This bracket joins a servo motor to its machine and carries the front bearing. z = 0 is the mounting face, with z positive toward the shaft tip.

- Machine: flange 130 square, 165 across corners; pilot 110 h7, 3 high; four 9 mm holes on a 145 circle at 45°.
- Bearing 30 × 62 × 16 (width +0/−0.12), z = −6.5 to −22.5: 1,580 N radial, 620 N axial.
- Retainer behind it: 76 across, 55 bore, four M3 threads on a 69 circle at 45°, 3 mm pegs 1.5 high at x = ±34. Its M3 × 25 cap screws have bonded seals under their heads, 7.5 across and 1 thick, as their holes lead into the motor.
- Lip seal 30 × 45 × 7, front face at z = 3.
- Housing end at z = −16, bore 118 H7; sealed by a 1.5 mm O-ring.
- M5 tie bolts at (33, 58.5) and each quarter turn, tips at z = −1.6; 5 mm dowel at (33, −58.5).
- Windings fill diameters 78 to 110 behind z = −15.5.
- Torque 21.6 N m; IP65; 20,000 a year.

The hub, ribs and screw bosses would be slow to mill at 20,000 a year, so I die-cast A380 and machine only the fits. The bearing seat and the spigot are turned in one chucking, because together they centre the rotor.

The seat is 15.7 mm deep. Even a ring at its lower width limit stands proud, so the retainer clamps the ring and not the hub. At 1,580 N the seat sees only 1.6 MPa, so it needs no steel liner.

The wall round the hub is 4 mm thick, with eight ribs behind it that stop at z = −13, clear of the windings. The retainer's screws enter from the front, in a recess inside the pilot, where their heads stay below its end.

The spigot's groove leaves 1.15 mm for the 1.5 mm O-ring, a squeeze of 23%. The tie bolts get about 13 mm of full thread, well over twice their diameter. Pockets 8.5 mm deep core out the flange's thick corners.

The part in build123d (millimetres):

```python
"""Front bracket."""

from math import cos, radians, sin, tan
from build123d import *

FLANGE, FLANGE_CORNERS, FLANGE_T, FLANGE_BOSS = 130, 165, 12, 15
MOUNT_PCD, MOUNT_D = 145, 9
PILOT_D, PILOT_H = 109.98, 3
STOCK = 0.5  # machining stock on die castings
DRAFT, BLEND = 1.5, 0.6  # on castings and mouldings
LEAD = 0.5  # lead-in chamfers
SPIGOT_PLAY = 0.01
CLEAR = {3: 3.4, 4: 4.5, 5: 5.5}
HOUSING_Z = -16
HOUSING_W, HOUSING_H, BAND, RECESS_R = 127, 130, 85, 9
FRONT_REGISTER = 118
TIE_A, TIE_B = 33, 58.5
TIES = [(TIE_A, TIE_B), (-TIE_B, TIE_A), (-TIE_A, -TIE_B), (TIE_B, -TIE_A)]
VOIDS = TIES + [(-x, y) for x, y in TIES]  # the housing's eight screw channels, whose rims the land meets; four take the tie bolts
DOWEL_AT = (TIE_A, -TIE_B)
DOWEL_D = 5
DOWEL_HOLE = DOWEL_D - 0.02
LAND_D, LAND_FLAT, LAND_BOSS_D = 125.2, 46, 8.4  # what bears on the housing's ends
SPIGOT_L, SPIGOT_WALL = 5.5, 3.2
GLAND_W = 2
GLAND_DEPTH = 1.15
GLAND_FROM = 1.8
FRONT_BEARING = (30, 62, 16)
FRONT_BEARING_Z = -6.5
BEARING_BACK_Z = FRONT_BEARING_Z - FRONT_BEARING[2]
HUB_END_Z = BEARING_BACK_Z + 0.3  # the outer ring, 16 +0/-0.12 wide, stands 0.13 proud at least, even with the seat 0.05 too deep, so that the retainer clamps it
FRONT_WALL_Z, FRONT_WALL = -1, 4
LIP_SEAL = (30, 45, 7)  # DIN 3760 A
SEAL_THROAT_D, BEARING_RELIEF_D = 42, 55
RETAINER_PCD = 69
RETAINER_PEG_R = 34
RETAINER_PEG_H = 1.5
RETAINER_PEG_HOLE = 3.2
BONDED_SEAL = (7.5, 3.6, 1)  # under each retainer screw
RIB_T, FRONT_RIB_Z, POCKET_DEPTH = 3, -13, 8.5


def polar(r, angle):
    return r * cos(radians(angle)), r * sin(radians(angle))


def slope(depth, angle=DRAFT):
    return abs(depth) * tan(radians(angle))


MOUNTS = [polar(MOUNT_PCD / 2, 45 + 90 * k) for k in range(4)]
RETAINER_SCREWS = [polar(RETAINER_PCD / 2, 45 + 90 * k) for k in range(4)]
RETAINER_PEGS = [polar(RETAINER_PEG_R, 180 * k) for k in range(2)]


def outline(corners, plane=Plane.XY):
    """A closed outline through (x, y) or (x, y, corner radius)."""
    with BuildSketch(plane) as sketch:
        with BuildLine():
            Polyline(*[c[:2] for c in corners], close=True)
        make_face()
        for x, y, r in (c for c in corners if len(c) > 2):
            fillet(sketch.vertices().sort_by_distance((x, y, 0))[0], r)
    return sketch.sketch


def section(corners):
    """A half section (radius, z) to revolve about z."""
    return outline(corners, Plane.XZ)


def body_corners(w, h, band, edge_r):
    """The frame's cross: four flats, and a recess at each corner for the mounting bolts."""
    quarter = [(w / 2, band / 2, edge_r), (band / 2, band / 2, RECESS_R), (band / 2, h / 2, edge_r)]
    return mirrored(quarter)


def mirrored(quarter):
    half = quarter + [(-x, y, *r) for x, y, *r in quarter[::-1]]
    return half + [(-x, -y, *r) for x, y, *r in half]


def land(z):
    with BuildSketch(Plane.XY.offset(z)) as sketch:
        Circle(LAND_D / 2)
        RectangleRounded(LAND_FLAT, HOUSING_H - 1.2, 1)
        with Locations(*VOIDS):
            Circle(LAND_BOSS_D / 2)
        with Locations(*[(0.93 * x, 0.93 * y) for x, y in VOIDS]):
            Circle(LAND_BOSS_D / 2 + 1)
    return sketch.sketch


def gland(d, z, way, play=SPIGOT_PLAY):
    """A spigot's outside from its shoulder at z, with the O-ring's groove."""
    r, near, far = (d - play) / 2, z + way * GLAND_FROM, z + way * (GLAND_FROM + GLAND_W)
    return [(r, z), (r, near), (d / 2 - GLAND_DEPTH, near), (d / 2 - GLAND_DEPTH, far), (r, far)]


def cone(d, length, draft=DRAFT):
    """Half section of a boss or core pin from z = 0, which narrows along its length."""
    return section([(0, 0), (d / 2, 0), (d / 2 - slope(length, draft), length), (0, length)])


def post(d, length, draft=DRAFT):
    with BuildPart() as part:
        revolve(cone(d, length, draft), Axis.Z)
    return part.part


def blind(d, depth):
    """A drilled hole down from z = 0, with the point of a 140 degree drill."""
    with BuildPart() as part:
        revolve(section([(0, 0), (d / 2, 0), (d / 2, -depth), (0, -depth - slope(d / 2, 20))]), Axis.Z)
    return part.part


def facing(z, down=False):
    return Plane((0, 0, z), x_dir=(1, 0, 0), z_dir=(0, 0, -1 if down else 1))


def at(points, z, down=False):
    return [Location((x, y, z), (180 * down, 0, 0)) for x, y in points]


SEAL_FLOOR_Z = PILOT_H - LIP_SEAL[2]
FRONT_SPIGOT_Z = HOUSING_Z - SPIGOT_L
FRONT_FACE_CUT = [(FLANGE_CORNERS / 2 + 1, 0), (PILOT_D / 2, 0), (PILOT_D / 2, PILOT_H - LEAD), (PILOT_D / 2 - LEAD, PILOT_H)]
SEAL_SEAT_CUT = [(LIP_SEAL[1] / 2 + LEAD, PILOT_H), (LIP_SEAL[1] / 2, PILOT_H - 1), (LIP_SEAL[1] / 2, SEAL_FLOOR_Z), (SEAL_THROAT_D / 2, SEAL_FLOOR_Z)]
FRONT_SEAT_CUT = [(FRONT_BEARING[1] / 2 + LEAD, HUB_END_Z), (FRONT_BEARING[1] / 2, HUB_END_Z + LEAD), (FRONT_BEARING[1] / 2, FRONT_BEARING_Z), (BEARING_RELIEF_D / 2, FRONT_BEARING_Z),
                  (BEARING_RELIEF_D / 2, FRONT_BEARING_Z + 1), (SEAL_THROAT_D / 2, FRONT_BEARING_Z + 1), (SEAL_THROAT_D / 2, SEAL_FLOOR_Z)]


def flange_pockets():
    """The flange's corners are cored from the mounting face."""
    with BuildPart() as part:
        with BuildSketch(mode=Mode.PRIVATE) as field:
            Rectangle(FLANGE - 6.4, FLANGE - 6.4)
            Circle(FLANGE_CORNERS / 2 - 3.5, mode=Mode.INTERSECT)
            Circle(PILOT_D / 2 + 2.8, mode=Mode.SUBTRACT)
            with Locations(*MOUNTS):
                Circle(MOUNT_D / 2 + 4.5, mode=Mode.SUBTRACT)
            with Locations(*TIES, DOWEL_AT):
                Circle(5, mode=Mode.SUBTRACT)
            with PolarLocations(FLANGE / 2, 4):
                Rectangle(20, RIB_T, mode=Mode.SUBTRACT)
            with PolarLocations(MOUNT_PCD / 2 - 10, 4, 45):
                Rectangle(20, RIB_T, mode=Mode.SUBTRACT)
        with BuildSketch(facing(STOCK)):
            for face in field.faces().filter_by(lambda face: face.area > 30):
                add(Face(face.outer_wire().offset_2d(-1.2).offset_2d(1.2)))
        extrude(amount=-POCKET_DEPTH - STOCK, taper=2)
        fillet(part.edges().group_by(Axis.Z)[0], 0.6)
    return part.part


def cast_front_bracket():
    ring, seat, seal, inside = FRONT_REGISTER / 2, FRONT_BEARING[1] / 2, LIP_SEAL[1] / 2, FRONT_WALL_Z - FRONT_WALL
    nose, hub_end, spigot_end, throat = PILOT_H + STOCK, HUB_END_Z - STOCK, FRONT_SPIGOT_Z - STOCK, SEAL_THROAT_D / 2 - STOCK
    with BuildPart() as part:
        with BuildSketch(facing(STOCK)) as flange:
            Rectangle(FLANGE, FLANGE)
            Circle(FLANGE_CORNERS / 2, mode=Mode.INTERSECT)
            fillet(flange.vertices(), 2)
        extrude(amount=-FLANGE_BOSS - STOCK, taper=DRAFT)
        with BuildPart(mode=Mode.SUBTRACT):  # the boss behind the flange follows the housing
            with Locations((0, 0, -FLANGE_T - 2)):
                Box(2 * FLANGE, 2 * FLANGE, 4)
            extrude(outline(body_corners(HOUSING_W - 1, FLANGE + 10, BAND - 1, 1.5), facing(-FLANGE_T)), amount=4, dir=(0, 0, -1), taper=DRAFT, mode=Mode.SUBTRACT)
        fillet(part.edges().filter_by_position(Axis.Z, -FLANGE_BOSS - 0.1, 0.1 - FLANGE_T), BLEND)
        extrude(land(-FLANGE_BOSS), amount=FLANGE_BOSS - STOCK + HOUSING_Z, dir=(0, 0, 1))
        Cylinder(ring - 2, 2 * FLANGE, mode=Mode.SUBTRACT)
        revolve(section([  # pilot, front wall, bearing hub and spigot
            (throat, SEAL_FLOOR_Z + STOCK), (seal - 0.7, SEAL_FLOOR_Z + STOCK), (seal - 0.4, nose), (seal + 4, nose), (seal + 4.4, FRONT_WALL_Z, 1.5),
            (PILOT_D / 2 - 4.4, FRONT_WALL_Z, 1.5), (PILOT_D / 2 - 4, nose), (PILOT_D / 2 + 0.4, nose), (PILOT_D / 2 + 0.6, STOCK), (ring + 0.7, STOCK),
            (ring + 0.7, HOUSING_Z - STOCK), (ring + 0.4, spigot_end), (ring - SPIGOT_WALL, spigot_end), (ring - SPIGOT_WALL - 0.7, inside, 2),
            (seat + 4.4, inside, 2), (seat + 3.7, hub_end), (seat - 0.2, hub_end), (seat - 0.8, FRONT_BEARING_Z - STOCK),
            (BEARING_RELIEF_D / 2 - 0.4, FRONT_BEARING_Z - STOCK), (BEARING_RELIEF_D / 2 - 0.5, FRONT_BEARING_Z + 1 - STOCK), (throat + 0.2, FRONT_BEARING_Z + 1 - STOCK)]), Axis.Z)
        with BuildSketch(facing(inside + 1)):
            with PolarLocations((seat + ring) / 2, 8):
                Rectangle(ring - seat - 3, RIB_T + 0.4)
        extrude(amount=FRONT_RIB_Z - inside - 1, taper=2)
        fillet(part.edges(Select.NEW), BLEND)
        with Locations(*at(RETAINER_SCREWS + RETAINER_PEGS, inside + 1, down=True)):
            add(post(7.8, inside + 1 - hub_end))
        fillet(part.edges(Select.NEW), BLEND)
        with Locations(*at(RETAINER_SCREWS, FRONT_WALL_Z, down=True)):
            add(post(BONDED_SEAL[0] + 0.8, BONDED_SEAL[2], 5), mode=Mode.SUBTRACT)
        with Locations(*at(MOUNTS, STOCK, down=True)):
            add(post(MOUNT_D - 0.5, FLANGE_T + STOCK, 2), mode=Mode.SUBTRACT)
        with Locations(*at([*TIES, DOWEL_AT], STOCK, down=True)):
            add(post(3.8, 11, 2), mode=Mode.SUBTRACT)
        add(flange_pockets(), mode=Mode.SUBTRACT)
    return part.part


spigot = gland(FRONT_REGISTER, HOUSING_Z, -1)
r, out = spigot[0][0], FLANGE_CORNERS / 2 + 1
with BuildPart() as part:
    add(cast_front_bracket())
    revolve(section([*FRONT_FACE_CUT, *SEAL_SEAT_CUT, (0, SEAL_FLOOR_Z), (0, 10), (out, 10)]), Axis.Z, mode=Mode.SUBTRACT)
    revolve(section([(out, HOUSING_Z), *spigot, (r, FRONT_SPIGOT_Z + 1), (r - LEAD, FRONT_SPIGOT_Z), (45, FRONT_SPIGOT_Z), (45, HUB_END_Z),
                     *FRONT_SEAT_CUT, (0, SEAL_FLOOR_Z), (0, -30), (out, -30)]), Axis.Z, mode=Mode.SUBTRACT)
    with Locations(*MOUNTS):
        Hole(MOUNT_D / 2, FLANGE_BOSS)
    with Locations(*RETAINER_SCREWS):
        Hole(CLEAR[3] / 2, 30)
    with Locations(*at(RETAINER_PEGS, HUB_END_Z, down=True)):
        add(blind(RETAINER_PEG_HOLE, RETAINER_PEG_H + 1), mode=Mode.SUBTRACT)
        CounterSinkHole(RETAINER_PEG_HOLE / 2, RETAINER_PEG_HOLE / 2 + 0.3, 1, 90)
    with Locations(*TIES):
        Hole(5 / 2, 20)
    with Locations(DOWEL_AT):
        Hole(DOWEL_HOLE / 2, 20)

result = part.part
```
